Frame of a winch servo, 20,000 a year. Datum: centre of the servo's underside, z up, drum toward -y. Outline 20.2×40.5 mm, between seams at z 4.8 and 27; both neighbours have wall rebates 0.7 deep, 0.8 in, 4.95 from corners. Four 2 mm screws pass at (±7.9, ±18.05).

It carries a 10×3 bearing (y -9.9, top 23.6, up to 140 N); a 17×18 motor (y 9.54, front 21.4) with 5×1.2 boss, M1.6 holes at x ±5.5, a 1.7 keyhole 5.5 toward +y and a 3.54 pinion up to 25.5; and 2 mm gear pins at y 1.12 and 10.34. Round the first pin runs a 14.43 wheel from 23.8; round the second, a bell bored 7.2 from 25.7, its pinion resting at 29.8. A sensor carrier hangs from (-6.8, -5.4) and (6.9, -13.9), seat 14.8, on 1.7 screws. On it turn a 12.42 gear at (-0.92, -11.08), z 16.6 to 17.8, and an 8.88 one at (3.89, -4.92), z 18.4 to 19.6. Board top: 3.4. Rubber inside the -y wall rises to 5.3. Damp; parcel drops.

Every gear axis hangs on this piece, so one moulding should set them all. PA6-GF30 is stiff enough with 1.3 mm walls, 1.1 mm round the gear room, and holds pressed pins and a bearing.

A 1.4 mm deck at z 22.2 to 23.6 divides motor room from gear room. Under it a cup takes the bearing at 9.98 mm, with a 0.8 mm floor that carries only the outer ring. The motor's boss sits in a 5.02 mm pilot, which fixes the first mesh, and a peg in the keyhole lets the can in one way round only.

The second pin stands almost over the motor pinion. A 6.4 mm tower carries it up to z 29.8, hollowed to 3.9 mm for the pinion and cut away 0.25 mm clear of the first wheel. Both pins press into 1.98 mm bores.

Two posts reach down to the sensor carrier, each tied by a web to the bearing's cup. Ledges seat the board. Carried straight down, their outer faces would end at x ±8.79 with no play inside the bottom cover's wall, and the lower seam might bind; so below z 4.2 they are set in to ±8.69, which leaves 0.1 mm. The screw holes are cored from both ends.

The part in FreeCAD (millimetres):

```python
"""Middle case."""

import math
import FreeCAD as App
import Part
from FreeCAD import Vector


class Gear:
    def __init__(self, module, teeth, shift, short=0):
        self.module, self.teeth, self.shift, self.short = module, teeth, shift, short


class Bearing:
    def __init__(self, outside, width, outer_ring):
        self.outside, self.width, self.outer_ring = outside, width, outer_ring


LENGTH, WIDTH, CORNER_R = 40.5, 20.2, 0.7
LOW_SEAM = 4.8
TOP_SEAM = 27
EDGE, CHAMFER, DRAFT = 0.3, 0.15, 0.5
WALL = 1.3
ROOT_R = 0.4
NOOK_R = 0.7
LIP_IN = 0.85
LIP_H = 0.6
LIP_END = 5
PLAY = 0.1
TAPER = 0.1
LIGHT_PRESS = 0.02
SLIP = 0.02
PILOT_OVERRUN = 0.8  # room under the tip of a tapping screw
SCREW_INSET = 2.2
SCREW_CLEAR = 2.2
POST_R = 2
DRUM_Y = -9.9
PINION_0, WHEEL_1 = Gear(0.3, 9, 0.45, 0.05), Gear(0.3, 47, -0.45)  # brass on acetal
PINION_2, WHEEL_3 = Gear(0.4, 10, 0.4, 0.05), Gear(0.4, 36, -0.4)  # hardened on tempered steel
PINION_3, WHEEL_4 = Gear(0.5, 11, 0.35), Gear(0.5, 33, -0.35)  # hardened on tempered steel
CENTRE_GAP = 0.02  # between the axes, since the seats are moulded


def centres(pinion, wheel):
    return pinion.module * (pinion.teeth + wheel.teeth) / 2 + CENTRE_GAP


def tip_d(gear):
    return gear.module * (gear.teeth + 2 * (1 + gear.shift - gear.short))


LONG_PIN_Y = DRUM_Y + centres(PINION_3, WHEEL_4)
SHORT_PIN_Y = LONG_PIN_Y + centres(PINION_2, WHEEL_3)
MOTOR_Y = LONG_PIN_Y + centres(PINION_0, WHEEL_1)
DECK = 23.6
DECK_T = 1.4
PIN_D = 2
SHORT_PIN_Z = 26.6
PIN_BOSS_D = 4
GEAR_1_Z = 23.8
GATE_TRACK_D, GATE_TRACK_DEPTH = 7.6, 0.4
TOWER_D, TOWER_TOP, TOWER_POCKET_D, TOWER_POCKET_TOP, TOWER_GAP = 6.4, 29.8, 3.9, 25.7, 0.25
LOWER_BEARING = Bearing(10, 3, 8.6)
BEARING_FLOOR = 0.8
SEAT_PLAY = 0.2  # over the motor's boss, so that the can seats on its front
MOTOR_L = 18
MOTOR_BOSS_D = 5
MOTOR_BOSS_H = 1.2
MOTOR_SCREW_D = 1.6
MOTOR_SCREW_X = 5.5
MOTOR_KEY_D, MOTOR_KEY_DY, MOTOR_KEY_H = 1.5, 5.5, 0.8  # a peg for the can's keyhole, which lets the motor in one way round only
PARTITION_Y, PARTITION_T, PARTITION_END, LEDGE_X, LEDGE_T = 0.3, 1.1, 16, 7.6, 1.1
LEDGE_TIP_X = 8.69  # outer faces of the ledges' tips, 0.1 inside the bottom cover's wall
BOARD_Z = 2.6
BOARD_T = 0.8
CARRIER_Z = 13.6
CARRIER_T = 1.2
CARRIER_POSTS = [(-6.8, 4.5), (6.9, -4)]
SMALL_POST_D = 3.4
POST_WEB = 2.6
CUP_T = 0.9
SMALL_SCREW_L = 6
SMALL_PILOT = 1.4
SMALL_CLEAR = 1.9
UNDER_DECK, BOARD_TOP = DECK - DECK_T, BOARD_Z + BOARD_T
MOTOR_SEAT = BOARD_TOP + MOTOR_L
LOWER_BEARING_Z = DECK - LOWER_BEARING.width
SCREW_X, SCREW_Y = WIDTH / 2 - SCREW_INSET, LENGTH / 2 - SCREW_INSET
CORNERS = [(sx * SCREW_X, sy * SCREW_Y) for sx in (1, -1) for sy in (-1, 1)]
POSTS = [(x, DRUM_Y + y) for x, y in CARRIER_POSTS]


def lean(height):
    """How far a drafted side leans in over that height."""
    return abs(height) * math.tan(math.radians(DRAFT))


def block(length, width, height, x, y, z):
    """A box centred on (x, y) that stands on level z."""
    return Part.makeBox(length, width, height, Vector(x - length / 2, y - width / 2, z))


def edges_at(shape, z):
    return [e for e in shape.Edges if abs(e.CenterOfMass.z - z) < 1e-5 and e.BoundBox.ZLength < 1e-3]


def outline(z, path):
    """A closed wire at level z through points (x, y) and arcs (x, y, radius, start angle, end angle)."""
    stops = []
    for x, y, *arc in path:
        if arc:
            r, start, end = arc
            angles = [math.radians(a) for a in (start, (start + end) / 2, end)]
            stops.append([Vector(x + r * math.cos(a), y + r * math.sin(a), z) for a in angles])
        else:
            stops.append([Vector(x, y, z)])
    edges = []
    for stop, following in zip(stops, stops[1:] + stops[:1]):
        if len(stop) == 3:
            edges.append(Part.Arc(*stop).toShape())
        edges.append(Part.LineSegment(stop[-1], following[0]).toShape())
    return Part.Wire(edges)


def extrude_drafted(profile, z, amount):
    """Extrudes a profile up (+) or down (-) from level z, its sides leaning in by the draft.

    profile(inset) gives the path of the outline with its sides set in.
    """
    ends = [outline(z, profile(0)), outline(z + amount, profile(lean(amount)))]
    return Part.makeLoft(ends, True, True)


def rectangle(length, width, x, y):
    """The profile of a rectangle centred on (x, y)."""
    def profile(inset):
        dx, dy = length / 2 - inset, width / 2 - inset
        return [(x - dx, y - dy), (x + dx, y - dy), (x + dx, y + dy), (x - dx, y + dy)]
    return profile


def four_quarters(quarter):
    """Mirrors a quarter of a solid about both middle planes."""
    half_solid = quarter.fuse(quarter.mirror(Vector(0, 0, 0), Vector(1, 0, 0)))
    return half_solid.fuse(half_solid.mirror(Vector(0, 0, 0), Vector(0, 1, 0))).removeSplitter()


def shell_quarter(inset):
    """A quarter of the outside of the case."""
    return [
        (0, 0),
        (WIDTH / 2 - inset, 0),
        (WIDTH / 2 - CORNER_R, LENGTH / 2 - CORNER_R, CORNER_R - inset, 0, 90),
        (0, LENGTH / 2 - inset),
    ]


def room_quarter(inset):
    """A quarter of the inside of the case, less the screw post."""
    x, y = WIDTH / 2 - WALL, LENGTH / 2 - WALL
    return [
        (0, 0),
        (x - inset, 0),
        (x - NOOK_R, SCREW_Y - POST_R - NOOK_R, NOOK_R - inset, 0, 90),
        (SCREW_X, SCREW_Y, POST_R + inset, 270, 180),
        (SCREW_X - POST_R - NOOK_R, y - NOOK_R, NOOK_R - inset, 0, 90),
        (0, y - inset),
    ]


def room(z, amount):
    """The inside of the case from level z, less the four screw posts, with its far end rounded."""
    inside = four_quarters(extrude_drafted(room_quarter, z, amount))
    return inside.makeFillet(ROOT_R, edges_at(inside, z + amount))


def lips(z, tip):
    """The stepped rim along the four walls between level z and its tip, chamfered outside."""
    low = min(z, tip)
    bars = []
    for x, y in ((LIP_IN, LIP_END), (LIP_END, LIP_IN)):
        bar = block(WIDTH - 2 * x, LENGTH - 2 * y, LIP_H, 0, 0, low)
        outer = [
            e for e in edges_at(bar, tip)
            if abs(abs(e.CenterOfMass.x) - (WIDTH / 2 - LIP_IN)) < 1e-5
            or abs(abs(e.CenterOfMass.y) - (LENGTH / 2 - LIP_IN)) < 1e-5
        ]
        bars.append(bar.makeChamfer(CHAMFER, outer))
    inside = block(WIDTH - 2 * WALL, LENGTH - 2 * WALL, LIP_H, 0, 0, low)
    return bars[0].fuse(bars[1]).cut(inside)


carrier_top, half, housing = CARRIER_Z + CARRIER_T, (TOP_SEAM - LOW_SEAM) / 2, LOWER_BEARING.outside / 2 + WALL
case = four_quarters(extrude_drafted(shell_quarter, LOW_SEAM, TOP_SEAM - LOW_SEAM))
case = case.makeChamfer(CHAMFER, edges_at(case, TOP_SEAM))

# motor room, gear deck and stepped rims
case = case.cut(room(LOW_SEAM, UNDER_DECK - LOW_SEAM))
case = case.cut(room(TOP_SEAM, DECK - TOP_SEAM))
case = case.fuse(lips(TOP_SEAM, TOP_SEAM + LIP_H))
lower_lips = lips(LOW_SEAM, LOW_SEAM - LIP_H)
lower_lips = lower_lips.cut(block(WIDTH - 2 * LIP_END, 2 * WALL, LIP_H, 0, -LENGTH / 2, LOW_SEAM - LIP_H))
case = case.fuse(lower_lips).removeSplitter()

# the lower bearing's outer ring is pressed home in a cup under the deck
seat, depth = (LOWER_BEARING.outside - LIGHT_PRESS) / 2, LOWER_BEARING.width + BEARING_FLOOR
case = case.fuse(Part.makeCone(housing - TAPER, housing, depth, Vector(0, DRUM_Y, DECK - depth)))
case = case.cut(Part.makeCylinder(seat, LOWER_BEARING.width, Vector(0, DRUM_Y, LOWER_BEARING_Z)))
case = case.cut(Part.makeCone(seat, seat + EDGE, EDGE, Vector(0, DRUM_Y, DECK - EDGE)))
case = case.cut(Part.makeCylinder(LOWER_BEARING.outer_ring / 2, depth, Vector(0, DRUM_Y, DECK - depth)))

# the tower carries the short pin over the motor pinion and is cut away for the first wheel
tower_h = TOWER_TOP - DECK
wheel_r = tip_d(WHEEL_1) / 2 + TOWER_GAP
tower = Part.makeCone(TOWER_D / 2, TOWER_D / 2 - lean(tower_h), tower_h, Vector(0, SHORT_PIN_Y, DECK))
tower = tower.cut(Part.makeCone(wheel_r, wheel_r + lean(tower_h), tower_h, Vector(0, LONG_PIN_Y, DECK)))
case = case.fuse(tower)

# the first gear runs on a boss; a track round it clears the vestige of the gear's gate
track = Vector(0, LONG_PIN_Y, DECK - GATE_TRACK_DEPTH)
case = case.cut(Part.makeCone(GATE_TRACK_D / 2, GATE_TRACK_D / 2 + TAPER, GATE_TRACK_DEPTH, track))
case = case.fuse(Part.makeCylinder(PIN_BOSS_D / 2, GEAR_1_Z - DECK + GATE_TRACK_DEPTH, track))

# a cross under the deck seats the motor and deepens the long pin's seat
cross_t = UNDER_DECK - MOTOR_SEAT
spine = outline(MOTOR_SEAT, [
    (0, LONG_PIN_Y, PIN_BOSS_D / 2, 180, 360),
    (PIN_BOSS_D / 2, LENGTH / 2 - LIP_IN),
    (-PIN_BOSS_D / 2, LENGTH / 2 - LIP_IN),
])
cross = Part.Face(spine).extrude(Vector(0, 0, cross_t))
cross = cross.fuse(Part.makeCylinder(MOTOR_BOSS_D / 2 + WALL, cross_t, Vector(0, MOTOR_Y, MOTOR_SEAT)))
cross = cross.fuse(block(WIDTH - 2 * LIP_IN, PIN_BOSS_D, cross_t, 0, MOTOR_Y, MOTOR_SEAT))
case = case.fuse(cross.removeSplitter()).removeSplitter()

# wall of the motor pocket; its ends run on as ledges that seat the board
partition = rectangle(WIDTH - 2 * LIP_IN, PARTITION_T, 0, PARTITION_Y)
case = case.fuse(extrude_drafted(partition, UNDER_DECK, PARTITION_END - UNDER_DECK))
for side in (-1, 1):
    ledge = rectangle(
        WIDTH / 2 - WALL - LEDGE_X + 2 * TAPER, LEDGE_T, side * (LEDGE_X + WIDTH / 2 - WALL) / 2, PARTITION_Y
    )
    case = case.fuse(extrude_drafted(ledge, PARTITION_END, BOARD_TOP - PARTITION_END))

# below the rim the ledges are set in, so that the lower seam closes
for side in (-1, 1):
    case = case.cut(block(WIDTH - 2 * LEDGE_TIP_X, 2 * LEDGE_T, LOW_SEAM, side * WIDTH / 2, PARTITION_Y, -LIP_H))

# the long pin is pressed home on that wall and the motor's can, the short one on the tower's floor
for y, bottom, mouth in ((LONG_PIN_Y, MOTOR_SEAT, GEAR_1_Z), (SHORT_PIN_Y, SHORT_PIN_Z, TOWER_TOP)):
    pin_r = (PIN_D - LIGHT_PRESS) / 2
    case = case.cut(Part.makeCylinder(pin_r, mouth - bottom, Vector(0, y, bottom)))
    case = case.cut(Part.makeCone(pin_r, PIN_D / 2 + CHAMFER, CHAMFER, Vector(0, y, mouth - CHAMFER)))

# a close pilot on the motor's boss fixes the first mesh, and a peg clocks the can
motor = Vector(0, MOTOR_Y, MOTOR_SEAT)
pilot = (MOTOR_BOSS_D + SLIP) / 2
case = case.cut(Part.makeCylinder(pilot, MOTOR_BOSS_H + SEAT_PLAY, motor))
case = case.cut(Part.makeCone(pilot + EDGE, pilot, EDGE, motor))
case = case.cut(Part.makeCylinder(TOWER_POCKET_D / 2, TOWER_POCKET_TOP - MOTOR_SEAT, motor))
for x in (-MOTOR_SCREW_X, MOTOR_SCREW_X):
    case = case.cut(Part.makeCylinder(MOTOR_SCREW_D / 2 + PLAY, DECK - MOTOR_SEAT, motor + Vector(x, 0, 0)))
key = motor + Vector(0, MOTOR_KEY_DY, -MOTOR_KEY_H)
case = case.fuse(Part.makeCone(MOTOR_KEY_D / 2 - CHAMFER, MOTOR_KEY_D / 2, MOTOR_KEY_H, key))

# posts for the sensor carrier, clear of the sensor gear; a web ties each to the bearing's cup
post_r, post_end = SMALL_POST_D / 2, WIDTH / 2 - LIP_IN
for x, y in POSTS:
    web = extrude_drafted(
        rectangle(2 * CUP_T, POST_WEB, housing, 0), UNDER_DECK, LOWER_BEARING_Z - BEARING_FLOOR - UNDER_DECK
    )
    web.rotate(Vector(0, 0, 0), Vector(0, 0, 1), math.degrees(math.atan2(y - DRUM_Y, x)))
    web.translate(Vector(0, DRUM_Y, 0))
    case = case.fuse(web)
    if x > 0:
        post = extrude_drafted(lambda inset: [
            (x, y, post_r - inset, 90, 360),
            (post_end - inset, y),
            (post_end - inset, y + post_r - inset),
        ], UNDER_DECK, carrier_top - UNDER_DECK)
        post = post.fuse(extrude_drafted(lambda inset: [
            (x + inset, y - SMALL_POST_D + inset),
            (post_end - inset, y - SMALL_POST_D + inset),
            (post_end - inset, y),
            (x + inset, y),
        ], UNDER_DECK, carrier_top - UNDER_DECK)).removeSplitter()
    else:
        post = extrude_drafted(lambda inset: [
            (x, y, post_r - inset, -90, 90),
            (-post_end + inset, y + post_r - inset),
            (-post_end + inset, y - post_r + inset),
        ], UNDER_DECK, carrier_top - UNDER_DECK)
    case = case.fuse(post)
    foot = Vector(x, y, carrier_top)
    case = case.cut(Part.makeCylinder(SMALL_PILOT / 2, SMALL_SCREW_L - CARRIER_T + PILOT_OVERRUN, foot))
    case = case.cut(Part.makeCone(SMALL_CLEAR / 2, SMALL_PILOT / 2, EDGE, foot))

# screw holes, cored from both ends
for x, y in CORNERS:
    case = case.cut(Part.makeCone(SCREW_CLEAR / 2, SCREW_CLEAR / 2 + TAPER, half, Vector(x, y, LOW_SEAM + half)))
    case = case.cut(Part.makeCone(SCREW_CLEAR / 2 + TAPER, SCREW_CLEAR / 2, half, Vector(x, y, LOW_SEAM)))

result = case.removeSplitter()
Part.show(result)
```
